This part closes a small battery controller and carries its circuit board, two keys and eight lamps. Take the middle of the box's rim as zero, with z up.

The box is 58 x 64 mm with 5.5 mm corners. Its corners are filled round M3 inserts at (±23, ±26), each under a recess 5.7 mm wide and 1 mm deep. A soft gasket, 1.5 mm thick, lies on the rim and wants about 20% squeeze.

The board's upper face must lie at z = 0; its 2.4 mm holes are at (±16, ±16.5). Keys stand at (-6, ±11). Each has a 9.4 mm button with its top at z = 9, and an 11 mm flange from z = 5.9 to 6.5, which must be held captive. A rubber disc, 14.4 mm across, seals each key below its flange, with its upper face at z = 5.4.

Light pipes, 2.5 mm thick, come through at (9, ±11) and at x = 2.5, y = 13.2, 8.8, 4.4, 0, -8.8 and -13.2. Expect damp air at 37 °C, and 200 covers a year.

I put the panel's face at z = 8, so the keys stand 1 mm proud. Their holes are 10.2 mm: wider than the button, narrower than the flange, so a key goes in from behind and can't fall out.

Behind each hole is a well with 0.3 mm of room above the flange, and round it a ring at z = 5.4 to which the seal is glued. Damp that passes the button stops there.

At each corner a spigot goes 1 mm into the box and lands on the recess's floor. It locates the cover and stops the rim 1.2 mm above the box, which squeezes the gasket by 20%. Turn the screws to 0.15 N m and no more: that presses each spigot with about 250 N, or 20 MPa on its 12 mm2, and ABS yields at about 40 MPa. Counterbores sink the screw heads.

The board hangs from four bosses whose blind pilots leave 1.2 mm of panel, so its screws don't show or leak.

ABS is moulded with 2 mm walls and draft, parted at the gasket face. All these features then form in the mould's opening direction.

CAD program (CadQuery, mm):

```python
"""Controller cover. z = 0 is the underside of the box, 27 mm below its rim."""

import math
import cadquery as cq

DRAFT = 1
RIB_DRAFT = 0.5
ROOT_R = 0.6
M3_CLEAR = 3.4
BOX_W = 58
BOX_D = 64
BOX_H = 35
BOX_WALL = 2
BOX_R = 5.5
BASE_H = 27
POST_PITCH = (46, 52)
POST_R = 5
GASKET_SET = 1.2
SPIGOT_D = 5.4
SPIGOT_DEPTH = 1
COUNTERBORE_D, COUNTERBORE_DEPTH, COVER_EDGE_R = 7.4, 3.5, 0.8
KEYS = [(-6, 11), (-6, -11)]
KEY_HOLE = 10.2
KEY_WELL, KEY_WELL_TOP, KEY_SEAT_Z = 11.6, 33.8, 32.4  # the flange has 0.3 of room above it and 0.5 below
KEY_SEAL_D = 14.4
LAMP_PITCH, LAMP_ROW, TOP_LAMP_ROW = 4.4, 2.5, 9
RUN_LAMP = (TOP_LAMP_ROW, KEYS[1][1])
RED_LAMPS = [(TOP_LAMP_ROW, KEYS[0][1]), *[(LAMP_ROW, k * LAMP_PITCH) for k in (3, 2, 1, 0, -2, -3)]]  # power, four intervals, two pumps
PIPE_HOLE = 2.6
BOARD_TOP = 27
BOARD_PITCH = (32, 33)
BOSS_D, BOSS_PILOT, BOSS_FLOOR = 4.8, 1.75, 1.2  # for 2.2 thread-forming screws


def drafted(sketch, wide, narrow):
    """The sketch drawn from the height where it has its size up to the other height, narrowing by the draft."""
    return cq.Workplane("XY", origin=(0, 0, wide)).placeSketch(sketch).extrude(narrow - wide, taper=DRAFT)


def hollow(sketch, mouth, floor):
    """The room inside a moulding: drafted from its mouth, and rounded where it meets the floor."""
    return drafted(sketch, mouth, floor).faces(">Z").edges().fillet(ROOT_R)


def rounded(width, depth, radius):
    return cq.Sketch().rect(width, depth).vertices().fillet(radius)


POSTS = [(i * POST_PITCH[0] / 2, j * POST_PITCH[1] / 2) for i in (-1, 1) for j in (-1, 1)]
BOARD_HOLES = [(i * BOARD_PITCH[0] / 2, j * BOARD_PITCH[1] / 2) for i in (-1, 1) for j in (-1, 1)]
LAMPS = [RUN_LAMP, *RED_LAMPS]


def box_opening():
    x, y = POST_PITCH[0] / 2, POST_PITCH[1] / 2
    return (
        cq.Sketch()
        .rect(BOX_W - 2 * BOX_WALL, BOX_D - 2 * BOX_WALL)
        .push([(px + math.copysign(POST_R, px), py + math.copysign(POST_R, py)) for px, py in POSTS])
        .rect(4 * POST_R, 4 * POST_R, mode="s")
        .reset()
        .vertices(cq.selectors.BoxSelector((-x, -y, -1), (x, y, 1)))  # the corners that go round the posts
        .fillet(POST_R)
        .reset()
    )


def pins(places, diameter, root, tip, angle=DRAFT):
    """Round bosses with draft, or the core pins that form holes."""
    length = abs(tip - root)
    pin = cq.Solid.makeCone(
        diameter / 2,
        diameter / 2 - length * math.tan(math.radians(angle)),
        length,
        cq.Vector(0, 0, root),
        cq.Vector(0, 0, tip - root),
    )
    return cq.Workplane("XY").pushPoints(places).eachpoint(lambda loc: pin.moved(loc))


ceiling = BOX_H - BOX_WALL

cover = (
    drafted(rounded(BOX_W, BOX_D, BOX_R), BASE_H + GASKET_SET, BOX_H)
    .faces(">Z").edges().fillet(COVER_EDGE_R)
    .cut(pins(POSTS, COUNTERBORE_D, BOX_H, BOX_H - COUNTERBORE_DEPTH))
    .cut(hollow(box_opening(), BASE_H + GASKET_SET, ceiling))
)

# spigots locate the cover and limit the gasket's squeeze
spigot = cq.Solid.makeCone(
    SPIGOT_D / 2 - 0.1, SPIGOT_D / 2, SPIGOT_DEPTH + GASKET_SET, cq.Vector(0, 0, BASE_H - SPIGOT_DEPTH)
)
cover = cover.union(cq.Workplane("XY").pushPoints(POSTS).eachpoint(lambda loc: spigot.moved(loc)))

cover = (
    cover
    .union(pins(BOARD_HOLES, BOSS_D, ceiling, BOARD_TOP))
    .cut(pins(BOARD_HOLES, BOSS_PILOT + 0.05, BOARD_TOP, BOX_H - BOSS_FLOOR, RIB_DRAFT))
    .cut(pins(POSTS, M3_CLEAR, BASE_H - SPIGOT_DEPTH, BOX_H - COUNTERBORE_DEPTH))
    .union(pins(KEYS, KEY_SEAL_D, ceiling, KEY_SEAT_Z))  # a seat for each key's seal, round a well for its flange
    .cut(pins(KEYS, KEY_WELL, KEY_SEAT_Z, KEY_WELL_TOP))
)

result = (
    cover
    .copyWorkplane(cq.Workplane("XY", origin=(0, 0, BOX_H)))
    .pushPoints(KEYS).hole(KEY_HOLE)
    .pushPoints(LAMPS).hole(PIPE_HOLE)
)
```
